Housing of an air-opened dispensing valve, 2,000 a year. Heights in mm above the head's underside, valve shut.
- Below: the head's steel register, 13.75 across, seats at 20. A centring ring has a spigot 21.95 across from 19 to 20. Two M3 screws, 8.6 off axis at front and rear, reach 23.1.
- A rubber ring, 12.4 across with beads 1.75 high, seals on the register; squeeze it by a fifth. Liquid at 5 bar bulges its web upward round the rod.
- Piston: rod 6.9 across with an O-ring at 30.3; shoulder 10 across from 36 to 38; disc 18.9 across from 38 to 41.5, also with an O-ring. It lifts 0.6, then meets a DIN 472 circlip, 19 × 1.
- Above: a cap with an M20 × 0.6 thread, and an O-ring running at 46.2 to 46.8 in the piston's bore size.
- Front: M5 air fitting, 7.5 face, 5 stud, 6 bar. Rear: the same for a bracket pad and screw.
- Leaks past the rubber must show at the front.

Stainless 303, turned from bar to 24 mm across, with both seal bores, 19 and 7 mm, cut in one chucking so that the piston runs true. The recess for the rubber is 12.6 mm across and 1.4 mm deep. It squeezes the 1.75 mm bead by a fifth, while the steel round it stops the register. Inside the recess a 30 degree cone backs the web against the liquid.

The piston's floor is at 37.6, 0.4 mm below the shut disc, so the valve's seat ends the travel and not the floor. The circlip's groove has its upper wall at 43.1, which puts the 1 mm clip's lower face at 42.1, exactly 0.6 above the disc. Tapered lead-ins at the bores and the groove let the O-rings pass. The cap thread's crests must be bored to 19.5 mm, not the usual 19.35, or they scrape the cap's O-ring, which stands about 19.4 across.

Air enters at 33 into a 12 mm gallery under the disc. Spot faces of 8 mm give fitting and pad a flat on the round. A 2 mm hole at 26 drains the space behind the rubber. The rear M5 thread is at 26.2, which clears the screw's tip by 0.6.

CAD program (FreeCAD, mm):

```python
"""Cylinder."""

import FreeCAD as App
import Part
from FreeCAD import Vector
from math import radians, tan

BODY_D = 24
EDGE = 0.3  # broken edges
M3 = 3
M3_CORE = 2.5
M5 = 5
M5_CORE = 4.2
HEAD_H = 15
SCREW_AT = 8.6
SCREWS = [(0, -SCREW_AT), (0, SCREW_AT)]
RIM_H = 4
SPIGOT_D, SPIGOT_H = 22, 1  # takes the centring ring's spigot; the shoulder round it carries no clamp load
GLAND_H = 1.4
GLAND_D = 12.6
GLAND_Z = HEAD_H + RIM_H + SPIGOT_H  # the register seats on the cylinder here
ROOF_Z = GLAND_Z + GLAND_H  # the cylinder bears on the outer bead here, the rod on the inner one
CYL_Z, CYL_TOP, CYL_EDGE = HEAD_H + RIM_H, 56, 0.4
AIR_Z, SPOT_D, SPOT_AT = 33, 8, 11.25
VENT_Z, VENT_D, VENT_MOUTH = 26, 2, 2.4  # inspection hole, vents the back of the diaphragm
MOUNT_Z = 26.2  # clears the tip of the rear head screw
PORT_THREAD, PORT_DEPTH = 5.4, 6.7
BORE_D, ROD_BORE_D = 19, 7
LEAD_IN, CLIP_LEAD_IN = (0.5, 1.4), (0.2, 0.55)  # 20 degrees, wider than the O-rings: at both bores and both edges of the circlip's groove
GALLERY_D, GALLERY_Z = 12, 33.5  # leads the air under the piston
BACKING_D, BACKING_SLOPE, BACKING_ROUND = 10.8, 30, 1  # the cone that backs the web against the liquid
BREATHER_D, BREATHER_Z = 7.5, 27.3  # round the rod, from the web to the inspection hole
BACKING_Z = ROOF_Z + (BACKING_D - BREATHER_D) / 2 * tan(radians(BACKING_SLOPE))
CAP_D, CAP_PITCH = 20, 0.6  # cap thread
RELIEF_D, RELIEF_Z, RELIEF_W = 20.2, 49.6, 1.6  # behind the cap thread
CYL_THREAD, CYL_HOLE = 3.85, 4.6  # for the head screws; the rear core hole just opens into the mount
STROKE = CAP_PITCH  # one turn of the cap
DISC_Z, DISC_H, FIT_GAP = 38, 3.5, 0.4  # the seat holds the disc clear of the floor
DISC_TOP = DISC_Z + DISC_H
CLIP_D, CLIP_T, CLIP_GROOVE_W, CLIP_Z = 20, 1, 1.1, DISC_TOP + STROKE  # against the groove's upper wall it stops the piston at full stroke
CLIP_GROOVE_Z = CLIP_Z + CLIP_T - CLIP_GROOVE_W


def tapped(at, inward, d, thread, core, depth):
    """Blind tapped hole with a flat floor, from a point inward."""
    return Part.makeCylinder(d / 2, thread, at, inward).fuse(
        Part.makeCylinder(core / 2, depth, at, inward)
    )


r, bore, rod, spigot = BODY_D / 2, BORE_D / 2, ROD_BORE_D / 2, SPIGOT_D / 2
(flare, lead), (lip, ramp) = LEAD_IN, CLIP_LEAD_IN
floor, clip_top, breather = DISC_Z - FIT_GAP, CLIP_Z + CLIP_T, BREATHER_D / 2

# half section, (radius, height)
section = [
    (r - CYL_EDGE, CYL_Z), (r, CYL_Z + CYL_EDGE),
    (r, CYL_TOP - CYL_EDGE), (r - CYL_EDGE, CYL_TOP), (CAP_D / 2, CYL_TOP),
    (bore + flare, RELIEF_Z), (bore, RELIEF_Z - lead),
    (bore, clip_top + ramp), (bore + lip, clip_top), (bore + lip, CLIP_GROOVE_Z), (bore, CLIP_GROOVE_Z - ramp),
    (bore, floor), (GALLERY_D / 2, floor), (GALLERY_D / 2, GALLERY_Z), (rod + flare, GALLERY_Z), (rod, GALLERY_Z - lead),
    (rod, BREATHER_Z), (breather, BREATHER_Z), (breather, BACKING_Z), (BACKING_D / 2, ROOF_Z),
    (GLAND_D / 2, ROOF_Z), (GLAND_D / 2, GLAND_Z), (spigot, GLAND_Z),
    (spigot, CYL_Z + EDGE / 2), (spigot + EDGE / 2, CYL_Z),
]
outline = Part.makePolygon([Vector(x, 0, z) for x, z in section + section[:1]])
cylinder = Part.Face(outline).revolve(Vector(0, 0, 0), Vector(0, 0, 1), 360)

# both ends of the backing cone
for radius, z, size in (
    (breather, BACKING_Z, EDGE),
    (BACKING_D / 2, ROOF_Z, BACKING_ROUND),
):
    edges = [
        e for e in cylinder.Edges
        if isinstance(e.Curve, Part.Circle)
        and abs(e.Curve.Radius - radius) < 1e-4
        and abs(e.Curve.Center.z - z) < 1e-4
    ]
    cylinder = cylinder.makeFillet(size, edges)

# thread relief and circlip groove
cylinder = cylinder.cut(Part.makeCylinder(RELIEF_D / 2, RELIEF_W, Vector(0, 0, RELIEF_Z)))
cylinder = cylinder.cut(Part.makeCylinder(CLIP_D / 2, CLIP_GROOVE_W, Vector(0, 0, CLIP_GROOVE_Z)))

# air port and mount
for at, outward in (
    (Vector(0, -SPOT_AT, AIR_Z), Vector(0, -1, 0)),
    (Vector(0, SPOT_AT, MOUNT_Z), Vector(0, 1, 0)),
):
    cylinder = cylinder.cut(Part.makeCylinder(SPOT_D / 2, r, at, outward))
    cylinder = cylinder.cut(tapped(at, -outward, M5, PORT_THREAD, M5_CORE, PORT_DEPTH))

# inspection hole
at, inward = Vector(0, -r, VENT_Z), Vector(0, 1, 0)
vent = Part.makeCylinder(VENT_D / 2, r, at, inward)
mouth = Part.makeCone(VENT_MOUTH / 2, 0, VENT_MOUTH / 2, at, inward)
cylinder = cylinder.cut(vent.fuse(mouth))

# head screws
for x, y in SCREWS:
    cylinder = cylinder.cut(
        tapped(Vector(x, y, GLAND_Z), Vector(0, 0, 1), M3, CYL_THREAD, M3_CORE, CYL_HOLE)
    )

result = cylinder.removeSplitter()
Part.show(result)
```
